Springing struts stand on the axles of a 1,650 kg test car. Two of these parts, one on each side of a strut's lower eye, join it to the axle tube.

- The axle tube is 88.9 mm in diameter; its axis is the datum.
- The eye's bolt is M12 and parallel to the tube, 106 mm from its axis.
- The strut's ball is 30 wide between the two parts, with 0.3 of play.
- At full bump of both wheels the strut pushes toward the tube with 17.2 kN, shared by the pair. It then leans 7.5° sideways, along the tube.
- A buffer seat on the strut swings close above the eye: nothing may reach more than 20 mm past the bolt's centre.
- Outdoors, with stones and mud.
- 8 a year.

Each lug takes 8.6 kN down its length and 1.1 kN sideways from the strut's lean. The sideways part decides the thickness. Over the 61.5 mm from bolt to tube it makes 68 N m. A 6 mm plate is 64 wide there, so it sees 177 MPa in bending and 22 in compression, about 200 against the 355 of S355. In 4 mm the bending alone would pass 390.

The eye has a radius of 18, inside the buffer's limit of 20. Its 12.5 hole bears 8,600 / (12 x 6) = 119 MPa.

From the eye the flanks widen to a foot cut to the tube's own radius. The foot hugs the tube over about 110°, which gives some 85 mm of weld on each face and needs no fitting by hand.

The shape is flat, so it is laser-cut complete with its eye. The pair is welded on a spacer, and the inner faces stay unpainted to keep the 0.3 of play.

The model, in CadQuery:

```python
"""Strut lug."""

import math
import cadquery as cq

AXLE_D = 88.9
LUG_T = 6
STRUT_EYE_R = 18
STRUT_AXLE = (-35, 495, 100)

tube_d = AXLE_D
reach = math.hypot(STRUT_AXLE[0], STRUT_AXLE[2])
eye_r = STRUT_EYE_R
hole = 12.5
t = LUG_T

foot = 0.44 * tube_d
foot_x = 0.15 * tube_d

# The outline drawn tight round the eye and the two corners of the foot
side = math.atan2(foot, foot_x - reach) - math.acos(eye_r / math.hypot(foot_x - reach, foot))
touch_x, touch_y = reach + eye_r * math.cos(side), eye_r * math.sin(side)

lug = (
    cq.Workplane("XY")
    .moveTo(foot_x, -foot)
    .lineTo(touch_x, -touch_y)
    .threePointArc((reach + eye_r, 0), (touch_x, touch_y))
    .lineTo(foot_x, foot)
    .close()
    .extrude(t)
)

result = (
    lug
    .cut(cq.Workplane("XY").circle(tube_d / 2).extrude(t))
    .cut(cq.Workplane("XY").center(reach, 0).circle(hole / 2).extrude(t))
)
```
